- Purpose: to protect a brazed ceramic vacuum interrupter while hard epoxy is cast round it and shrinks by about 0.5%, and later through -40 to +40 °C.
- Datum: the interrupter's upper end face; depths count downward.
- Interrupter: 159 mm long. Ceramic of Ø84 from 16 to 143 mm, parted at its middle by a copper ring of Ø83, 3 mm thick. The metal caps at both ends taper from Ø80 to Ø69.
- A copper stem of Ø36 rises from the upper end. Its spanner flats start 6 mm above the datum, and the epoxy must grip them.
- The lower end face takes a guide for a moving rod and must stay clean.
- The epoxy ends at about Ø111 near the lower end, and needs at least 8 mm of wall.
- 12 kV across the interrupter: no voids, and a bond to the ceramic.
- 2,400 a year.

Something soft has to take up the shrinkage. On a radius of 46 mm, 0.5% is 0.23 mm. In a layer that is 3.2 mm thick at the top of the ceramic and 4.6 mm at its lower end, that is a squeeze of 7 to 5%. Soft polyurethane gives way in shape but hardly in volume, and its one open end is too far off to let it out. The room comes from its own cooling: it loses about 0.05% of its volume per degree, so 5.5% from 130 to 20 °C. The jacketed interrupter must therefore be heated through to about 130 °C before the epoxy is poured, and the epoxy must set at that heat. Round a cold jacket the epoxy would stay stretched by nearly the whole 0.5%, and could crack.

I pour it rather than slip on a sleeve, because a sleeve would trap air along the tapered caps, and air at 12 kV discharges. The interrupter is primed, hung upside down in a cup mould and poured under vacuum, so the layer follows every contour and bonds. It also fills the groove at the copper ring, 0.5 mm deep, which the program leaves out.

The outside tapers from Ø90 at the top to Ø93 at the lower end, so that it draws from the cup. This leaves the epoxy about 9 mm there. The top edge is rounded by 4 mm, which spares the epoxy a sharp inside corner.

The jacket covers the upper end by 6 mm and stops where the flats begin. Below, it ends 6 mm short of the lower face, which stays clean for the guide.

CAD program (CadQuery, mm):

```python
"""Jacket. A soft layer, poured round the interrupter in a mould; it cushions the ceramic when the epoxy shrinks.

z points up; the interrupter's upper end face, the brief's datum, is at z = 65.
"""

import cadquery as cq

SLIP = 0.2  # loose fit of the shield inside the end cap
SKIRT_END, CAVITY_D, CAVITY_TOP = -117, 92, 71  # the epoxy's skirt round the jacket: its lower end, and the mean width and the top of its cavity
TERMINAL_FOOT_D = 36
ENVELOPE_D = 84
ENVELOPE_L = 62
SHIELD_RING_T = 3
END_CAP_D, END_CAP_H, END_CAP_T = 80, 16, 1.5
SHIELD_D = 66
BOTTLE_TOP = CAVITY_TOP - 6
BOTTLE_MID = BOTTLE_TOP - END_CAP_H - ENVELOPE_L - SHIELD_RING_T / 2
BOTTLE_FOOT = 2 * BOTTLE_MID - BOTTLE_TOP
CAP_SOCKET_R, CAP_SOCKET_H = (SHIELD_D + SLIP) / 2 + END_CAP_T, 7.5  # the cap's narrow end, which fits round a shield inside it
CAP_FLARE_H = CAP_SOCKET_H + END_CAP_D / 2 - CAP_SOCKET_R


def half_section(points):
    """A sketch through (radius, z) or (radius, z, corner radius), to revolve about z."""
    flat = [p[:2] for p in points]
    sketch = cq.Sketch().polygon([*flat, flat[0]])
    for r, z, radius in [p for p in points if len(p) > 2]:
        sketch = sketch.reset().vertices(cq.selectors.NearestToPointSelector((r, z, 0))).fillet(radius)
    return sketch.reset()


level, bend = BOTTLE_FOOT + 6, 3
flare = [(CAP_SOCKET_R, CAP_SOCKET_H, bend), (END_CAP_D / 2, CAP_FLARE_H, bend + END_CAP_T), (END_CAP_D / 2, END_CAP_H), (ENVELOPE_D / 2, END_CAP_H)]

# the cavity widens by 2 mm in radius from its roof to the end of the skirt
roof_r = CAVITY_D / 2 - 1
level_r = roof_r + 2 * (CAVITY_TOP - level) / (CAVITY_TOP - SKIRT_END)

section = half_section([
    (TERMINAL_FOOT_D / 2, CAVITY_TOP),
    (TERMINAL_FOOT_D / 2, BOTTLE_TOP),
    (CAP_SOCKET_R, BOTTLE_TOP, bend + END_CAP_T),
    *[(r, BOTTLE_TOP - z, *corner) for r, z, *corner in flare],
    *[(r, BOTTLE_FOOT + z, *corner) for r, z, *corner in flare[::-1]],
    (CAP_SOCKET_R, level),
    (level_r, level),
    (roof_r, CAVITY_TOP, 4),
])

result = cq.Workplane("XZ").placeSketch(section).revolve(360, (0, 0, 0), (0, 1, 0))
```
